Datum: centre of the connector face, outside; x across, y along, z inward (mm).
- Carries all connectors of a rack power strip, and closes its front half.
- Snap-in outlet blocks: bodies 33.2 x 122.8 at y = 151.5 and 23.5. Snap-in inlet: 32 x 23.8 at y = -198.3. Their catches begin at z = 1.45 and slope to z = 1.75 at their tips.
- Two outlets, 30.4 x 38.2, at y = -71.8 and -131.6, each with M3 screws 22.8 either side.
- Cord clips: M3 at x = ±11.2, y = ±217.6.
- Earth stud: M4 with an 8 mm flange, welded to the bare inside of the connector face at x = -12, y = -160, and masked for coating.
- Rear shell: 1.2 thick, outside 446.6 x 43.6, starts at z = 33.1 and must lie flush. M3 screws in both long sides at y = ±108, z = 38.1.
- Rack brackets on both ends: M3 at x = ±12.7, z = 12.7 and 38.1, the latter through the rear shell.
- Plug forces to 60 N. Indoors, painted; coat up to 0.12 a side.
- 20,000 a year.

Five openings and 20 threads in one part suit steel sheet from a progressive die, with the walls folded on a brake. I use 1.2 mm DC01: with 0.12 mm of coat on each side it is 1.44 mm thick, and the snap catches at 1.45 mm still spring out behind it. Sheet may run some 0.08 mm thick, which makes 1.52 mm; the catches' slope, up to 1.75 mm, takes that up.

The openings are 0.3 mm larger than the bodies, but 0.8 mm longer for the two long blocks, whose moulded length scatters more.

Plain sheet would give an M3 screw only 2.4 turns, so every threaded hole has a collar 1.2 mm deep. Less the 0.6 mm where the sheet rolls in, that gives 3.6 turns. The far cord-clip collars stand 2.2 mm from a block's opening, which is close but follows from the places of the clips and the block. The outlet screws' collars stand closer still, 1.45 mm from the outlets' openings, so the die must draw the collars first and pierce the openings after them.

To lie flush with the rear shell, all four walls step inward by 1.45 mm, one sheet and 0.25 mm of play for paint. The two coats between them take 0.24 mm of that; where the rear shell's sheet runs 0.08 mm thick, its walls spring out by 0.07 mm, which is less than one coat. The lips run on to z = 43.5, past the screws at 38.1. Corner reliefs keep the folds from tearing. The earth stud is a bought part, welded on before coating, so the program leaves it out.

CAD program (FreeCAD, mm):

```python
"""Front shell."""

import FreeCAD as App
import Part
from FreeCAD import Vector
from math import radians, tan

LENGTH = 446.6
HEIGHT = 43.6
SHEET, BEND_R, CORNER_R = 1.2, 0.6, 0.6
RELIEF, CORNER_GAP = 2.8, 0.1
JOGGLE_AT = 30.7
JOGGLE, JOGGLE_ANGLE, LIP_END, LIP_R = 1.45, 40, 43.5, 2  # lips inside the rear shell
WALL_END = JOGGLE_AT - 0.6
HOLE_GRID, BRACKET_Z = 25.4, 12.7
SCREW_Z = BRACKET_Z + HOLE_GRID
CASE_SCREW_Y = 108  # two screws in each long side
CLIP_HOLE_X, CLIP_HOLE_Y = 11.2, 217.6  # holes by the ends
THREAD, COLLAR, COLLAR_MOUTH = 3, 1.2, 4.2  # the mouth is where the sheet rolls into the collar
OPENING_PLAY = 0.3
BLOCK_PLAY = 0.8  # along a five-gang outlet: room for the coat and for the long moulding's scatter and shrinkage
BLOCK_Y = (151.5, 23.5)
BODY_W = 33.2
BODY_L = 122.8
C19_Y, C19_SCREWS = (-71.8, -131.6), 45.6
C19_BODY = (30.4, 38.2)
INLET_Y = -198.3
INLET_BODY = (32, 23.8)
SIDES = (1, -1)


def end_seats(z):
    return [(Vector(x * HOLE_GRID / 2, y * LENGTH / 2, z), Vector(0, y, 0)) for y in SIDES for x in SIDES]


CASE_SCREWS = [(Vector(x * HEIGHT / 2, y * CASE_SCREW_Y, SCREW_Z), Vector(x, 0, 0)) for x in SIDES for y in SIDES]
OUTLET_SCREWS = [(Vector(0, y + s * C19_SCREWS / 2, 0), Vector(0, 0, -1)) for y in C19_Y for s in SIDES]
CLIP_HOLES = [(Vector(x * CLIP_HOLE_X, y * CLIP_HOLE_Y, 0), Vector(0, 0, -1)) for x in SIDES for y in SIDES]
LIP_HOLES = [(at - outward * JOGGLE, outward) for at, outward in CASE_SCREWS + end_seats(SCREW_Z)]
TAPPED = [*end_seats(BRACKET_Z), *LIP_HOLES, *OUTLET_SCREWS, *CLIP_HOLES]
OPENINGS = [(y, w + OPENING_PLAY, l + play) for ys, (w, l), play in
            [(BLOCK_Y, (BODY_W, BODY_L), BLOCK_PLAY), (C19_Y, C19_BODY, OPENING_PLAY), ([INLET_Y], INLET_BODY, OPENING_PLAY)]
            for y in ys]


def both_sides(path):
    return [(-x, z) for x, z in reversed(path)] + path


def plate(dx, dy, dz, corner):
    """Flat piece of sheet with rounded corners."""
    box = Part.makeBox(dx, dy, dz, corner)
    return box.makeFillet(CORNER_R, [e for e in box.Edges if e.Length < 2 * SHEET])


def bent(across, length):
    """Bent sheet with a wall and a joggled lip on both sides."""
    half_tan = tan(radians(JOGGLE_ANGLE / 2))
    step_at = JOGGLE_AT + (BEND_R + SHEET / 2) * half_tan
    step_end = step_at + JOGGLE / tan(radians(JOGGLE_ANGLE))
    miter = SHEET / 2 * half_tan
    out = across / 2
    inn = out - SHEET
    outer = [(out, 0), (out, step_at + miter), (out - JOGGLE, step_end + miter), (out - JOGGLE, LIP_END)]
    inner = [(inn, SHEET), (inn, step_at - miter), (inn - JOGGLE, step_end - miter), (inn - JOGGLE, LIP_END)]

    points = [Vector(x, -length / 2, z) for x, z in both_sides(outer) + both_sides(inner)[::-1]]
    profile = Part.Face(Part.makePolygon(points + points[:1]))
    sheet = profile.extrude(Vector(0, length, 0))

    # inside and outside of the bends
    for radius, corners in [(BEND_R, [inner[0], inner[1], outer[2]]),
                            (BEND_R + SHEET, [outer[0], outer[1], inner[2]])]:
        edges = [
            min(sheet.Edges, key=lambda e: e.CenterOfMass.distanceToPoint(Vector(x, 0, z)))
            for x, z in both_sides(corners)
        ]
        sheet = sheet.makeFillet(radius, edges)

    lip_corners = [e for e in sheet.Edges if e.Length < 2 * SHEET and e.CenterOfMass.z > LIP_END - 0.01]
    return sheet.makeFillet(LIP_R, lip_corners)


def tray():
    """Four folded walls, the ends between the long ones; the lips step inward by one sheet and their play."""
    pairs = []
    for turn, across, along, wall_length in [
        (0, HEIGHT, LENGTH, LENGTH),
        (90, LENGTH, HEIGHT, HEIGHT - 2 * (SHEET + CORNER_GAP)),
    ]:
        middle = (across - SHEET) / 2
        sheet = bent(across, along - 2 * RELIEF)
        walls = [
            plate(SHEET, wall_length, WALL_END - RELIEF, Vector(s * middle - SHEET / 2, -wall_length / 2, RELIEF))
            for s in SIDES
        ]
        pairs.append(sheet.multiFuse(walls).rotated(Vector(0, 0, 0), Vector(0, 0, 1), turn))
    return pairs[0].fuse(pairs[1]).removeSplitter()


shell = tray()

for y, w, l in OPENINGS:
    shell = shell.cut(plate(w, l, SHEET, Vector(-w / 2, y - l / 2, 0)))

collars = [Part.makeCylinder((THREAD + SHEET) / 2, SHEET + COLLAR, at, outward * -1) for at, outward in TAPPED]
shell = shell.multiFuse(collars).removeSplitter()

for at, outward in TAPPED:
    inward = outward * -1
    hole = Part.makeCylinder(THREAD / 2, SHEET + COLLAR, at, inward)
    mouth = Part.makeCone(COLLAR_MOUTH / 2, THREAD / 2, (COLLAR_MOUTH - THREAD) / 2, at, inward)
    shell = shell.cut(hole.fuse(mouth))

result = shell.removeSplitter()
Part.show(result)
```
